Design the wheel centre that joins a soft foam tyre to a servo horn on a light stage robot.

Datum: the horn's outer face, on the shaft's axis; distances are outward unless stated.

- Horn: flange 21 mm across and 2.5 mm thick, with four 2.4 mm holes on a 16 mm circle. A 9 mm boss stands 2 mm proud.
- The shaft's M3 screw has a 5.6 mm head and is driven from outside, with the wheel in place.
- Tyre: foam ring, bore 56 mm, outside 68 mm. It lies from 2 mm inboard of the datum to 6 mm outboard, and must not creep towards the robot.
- The nearest fixed edge is 4.5 mm inboard of the datum.
- Load: 15 N on the tyre and 0.4 Nm at stall.
- Two a year.

For two pieces a year I print the hub in PETG, with its flat outer face on the bed.

The rim is 57 mm across, so the 56 mm tyre stretches on and grips before the glue sets. A 59 mm lip at the inner edge stops it from creeping inboard. The lip grows out at 45°, so it prints without support.

The pad behind the horn is 6 mm thick. Screws of 2.2 × 8 mm pass through the 2.5 mm flange and bite 5.5 mm into 1.8 mm pilots. At stall each carries 0.4/(4 × 0.008) = 12.5 N.

From pad to rim there is only a 2 mm web, stiffened by six ribs 1.6 mm wide, with a 9 mm window between each pair. The 9.3 mm bore centres on the horn's boss and lets the shaft screw and driver through.

CAD program (FreeCAD, mm):

```python
"""Hub. Dished towards the servo; z = 0 is the tyre's inner side."""

import FreeCAD as App
import Part
from FreeCAD import Vector
import math

WHEEL_W = 8
TRACK = 143
HUB_D, HUB_RIM, HUB_WEB = 57, 2, 2
HUB_LIP_D, HUB_LIP = 59, 0.8
HUB_RIBS, HUB_RIB_W, HUB_WINDOW_D, HUB_PILOT = 6, 1.6, 9, 1.8
SERVO_X = 27.5  # from the robot's middle to the case's bottom
HORN_D = 21
HORN_FACE = 42
HORN_BOSS = 9
HORN_PCD = 16
HORN_SCREWS = 4

Z = Vector(0, 0, 1)


def polar(radius, count, start=0):
    """Points on a circle round the z axis, the first at the angle start."""
    angles = [math.radians(start + i * 360 / count) for i in range(count)]
    return [Vector(radius * math.cos(a), radius * math.sin(a), 0) for a in angles]


seat = SERVO_X + HORN_FACE - (TRACK - WHEEL_W) / 2
rim, web = HUB_D / 2 - HUB_RIM, WHEEL_W - HUB_WEB
pad, bore = HORN_D / 2 + 1, HORN_BOSS / 2 + 0.15

profile = [(bore + 0.5, seat), (pad, seat), (pad + 1.5, web), (rim - 2, web), (rim, web - 2), (rim, -HUB_LIP), (HUB_LIP_D / 2, -HUB_LIP),
           (HUB_LIP_D / 2, -0.3), (HUB_D / 2, 0.7), (HUB_D / 2, WHEEL_W - 0.5), (HUB_D / 2 - 0.5, WHEEL_W), (bore, WHEEL_W), (bore, seat + 0.5)]
points = [Vector(x, 0, z) for x, z in profile]
hub = Part.Face(Part.makePolygon(points + points[:1])).revolve(Vector(0, 0, 0), Z, 360)

rib = Part.makeBox(rim - pad + 1, HUB_RIB_W, web - seat, Vector(pad - 0.5, -HUB_RIB_W / 2, seat))
ribs = [rib.rotated(Vector(0, 0, 0), Z, i * 360 / HUB_RIBS) for i in range(HUB_RIBS)]
hub = hub.multiFuse(ribs).removeSplitter()

holes = [Part.makeCylinder(HUB_PILOT / 2, WHEEL_W + 1, p) for p in polar(HORN_PCD / 2, HORN_SCREWS)]
holes += [Part.makeCylinder(HUB_WINDOW_D / 2, WHEEL_W + 1, p) for p in polar((pad + rim) / 2, HUB_RIBS, 180 / HUB_RIBS)]
hub = hub.cut(holes)

result = hub
Part.show(result)
```
